On a thread grinding machine, three copper pipes flood the cut with mineral oil. This part sits on the wheel's guard, carries the pipes and shares out the oil from one hose.

- Seat: the guard's flat top, 8 mm thick, with two M6 through-threads 56 mm apart. The point midway between them is the datum. The flat reaches 108 mm forward and 102 mm back.
- Side walls rise 17 mm above the flat, 60 mm to the left and 48 mm to the right of the datum, seen from the front.
- Pipes: 10 mm outside, 8 mm bore, pointing forward, 20 mm above the flat, at the middle and 24 mm to either side. With a new wheel their rear ends lie 95 mm forward. The outer two are turned 4° about their own axes before they are fixed.
- As the wheel wears, the pipes must be set back by up to 45 mm.
- Hose fitting: G3/4, thread 13 mm long, from straight above in the middle.
- Oil: 100 l/min at up to 4 bar.
- Nothing may project through the guard toward the wheel.
- 40 pieces a year.

One block has to join a hose to three pipes and slide 45 mm. I mill it from brass, which drills easily and solders well to copper.

The G3/4 port enters from above and meets a 12.5 mm cross hole, drilled from the left end and closed by a G1/2 plug. Because the port is central, each half of the cross hole feeds only one outer pipe: 556 cm³/s / 1.23 cm² = 4.5 m/s, against 11 m/s in the pipe. The plug's 12 mm thread stops 2 mm short of the nearest outlet.

The pipes fit 10.1 mm sockets, 8 mm deep, with 8 mm bores behind them that continue the pipes' own. Round sockets let the outer pipes be turned before soldering.

Behind the block runs a 5 mm foot with two slots, 6.6 mm wide and 51 mm long. An M6 screw can travel 51 − 6 = 45 mm in them, so the slots' ends also limit the setting. With screws 12 mm long, 7 mm enters the 8 mm guard and nothing shows inside.

CAD program (build123d, mm):

```python
"""Coolant manifold, placed as for a new wheel.

The origin is the wheel's centre, with x to the right as seen from the front, y to the rear and z up.
The datum midway between the guard's two threads lies at (0, 3, 278).
"""

import math
from functools import cache
from typing import NamedTuple
from build123d import *

CUT = Mode.SUBTRACT
WAYS = {"+x": (1, 0, 0), "-x": (-1, 0, 0), "+y": (0, 1, 0), "-y": (0, -1, 0), "+z": (0, 0, 1), "-z": (0, 0, -1)}
PLANES = {"x": Plane.YZ, "y": Plane.XZ, "z": Plane.XY}


def datum(point, way):
    """A frame at the point with its Z along the way; where that is level, its Y points up."""
    x_dir = (1, 0, 0) if way[1] == "z" else Vector(0, 0, 1).cross(Vector(WAYS[way]))
    return Location(Plane(origin=point, x_dir=x_dir, z_dir=WAYS[way]))


def about(middle, size):
    return middle - size / 2, middle + size / 2


def mid(span):
    return sum(span) / 2


def inset(span, by):
    return span[0] + by, span[1] - by


GUARD_R = 270
GUARD_T = 8
WHEEL_WEAR, NOZZLE_SLIDE_Z, NOZZLE_SCREW_Y = 45, (GUARD_R + GUARD_T, GUARD_R + GUARD_T + 5), 3  # the nozzles are set back as the wheel's radius wears
NOZZLE_SCREW_X, NOZZLE_SLOT_W = about(0, 56), 6.6
NOZZLE_SLOTS = [[(x, y) for y in inset((NOZZLE_SCREW_Y - WHEEL_WEAR, NOZZLE_SCREW_Y), (NOZZLE_SLOT_W - 6) / 2)] for x in NOZZLE_SCREW_X]
MANIFOLD_W, MANIFOLD_Y, MANIFOLD_Z, NOZZLE_X = 84, (-100, -56), (NOZZLE_SLIDE_Z[1], NOZZLE_SLIDE_Z[1] + 38), (-24, 0, 24)
COOLANT_PORT, NOZZLE_Z = Pos(0, MANIFOLD_Y[1] - 19, MANIFOLD_Z[1]), MANIFOLD_Z[0] + 15
GALLERY = datum((-MANIFOLD_W / 2, COOLANT_PORT.position.Y, NOZZLE_Z), "-x")  # a plugged cross hole feeds the pipes
GALLERY_BORE = 12.5, MANIFOLD_W - 12
NOZZLE_D = 10


class Port(NamedTuple):
    """A thread for a fitting, plug or gland."""
    name: str
    d: float
    pitch: float
    core: float
    depth: int


PORTS = G1_8, G1_4, G1_2, G3_4, M16_FINE = (  # ISO 228 and EN 60423
    Port("G1/8", 9.728, 0.907, 8.8, 8), Port("G1/4", 13.157, 1.337, 11.8, 12), Port("G1/2", 20.955, 1.814, 19, 14),
    Port("G3/4", 26.441, 1.814, 24.5, 16), Port("M16 x 1.5", 16, 1.5, 14.5, 10))


def block(x, y, z, mode=Mode.ADD):
    with Locations((mid(x), mid(y), mid(z))):
        Box(abs(x[1] - x[0]), abs(y[1] - y[0]), abs(z[1] - z[0]), mode=mode)


def start_plane(axis, span):
    return PLANES[axis].offset(-max(span) if axis == "y" else min(span))


def push(sketch, axis, span, mode):
    extrude(sketch, amount=abs(span[1] - span[0]), dir=PLANES[axis].z_dir, mode=mode)


def pad(axis, span, u, v, radius, mode=Mode.ADD):
    """A rectangle with round corners, extruded along the axis."""
    with BuildSketch(start_plane(axis, span)) as shape:
        with Locations((mid(u), mid(v))):
            RectangleRounded(abs(u[1] - u[0]), abs(v[1] - v[0]), radius)
    push(shape.sketch, axis, span, mode)


def turned(start, *steps, mode=Mode.ADD):
    """Revolved about Z from start. A step is (diameter, to), a cone (first diameter, last diameter, to)."""
    outline, z = [(0, start)], start
    for *d, to in steps:
        outline += [(d[0] / 2, z), (d[-1] / 2, to)]
        z = to
    with BuildSketch(Plane.XZ) as shape:
        Polygon(*dict.fromkeys(outline + [(0, z)]), align=None)
    revolve(shape.sketch, Axis.Z, mode=mode)


def slot(axis, span, start, end, width, mode=CUT):
    """Round at both ends, between two centres."""
    run = Vector(end) - Vector(start)
    with BuildSketch(start_plane(axis, span)) as shape:
        with Locations(Vector(start) + run / 2):
            SlotCenterToCenter(run.length, width, rotation=math.degrees(math.atan2(run.Y, run.X)))
    push(shape.sketch, axis, span, mode)


@cache
def drill_hole(*steps):
    """A step is (diameter, depth); the last ends in the drill's point."""
    last, deepest = steps[-1]
    with BuildPart() as hole:
        turned(0, *[(d, -depth) for d, depth in steps], (last, 0, -deepest - 0.3 * last))
    return hole.part


def drill(places, *steps):
    """Holes from these places inward."""
    add(at_each(places, drill_hole(*steps)), mode=CUT)


def port(places, size, *passage):
    drill(places, (size.d, size.depth), (size.core, size.depth + math.ceil(3 * size.pitch)), *passage)


def at_each(places, piece):
    return [place * piece for place in places]


with BuildPart() as part:
    x, heel = about(0, MANIFOLD_W), NOZZLE_SCREW_Y + 13
    pad("z", (NOZZLE_SLIDE_Z[0], MANIFOLD_Z[1]), x, (MANIFOLD_Y[0], heel), 3)
    block(x, (MANIFOLD_Y[1], heel), MANIFOLD_Z, CUT)
    for ends in NOZZLE_SLOTS:
        slot("z", NOZZLE_SLIDE_Z, *ends, NOZZLE_SLOT_W)
    drill([COOLANT_PORT], (G3_4.d, G3_4.depth), (G3_4.core, 28))
    drill([datum((x, MANIFOLD_Y[0], NOZZLE_Z), "-y") for x in NOZZLE_X], (NOZZLE_D + 0.1, 8), (NOZZLE_D - 2, 28))
    port([GALLERY], G1_2, GALLERY_BORE)

result = part.part
```
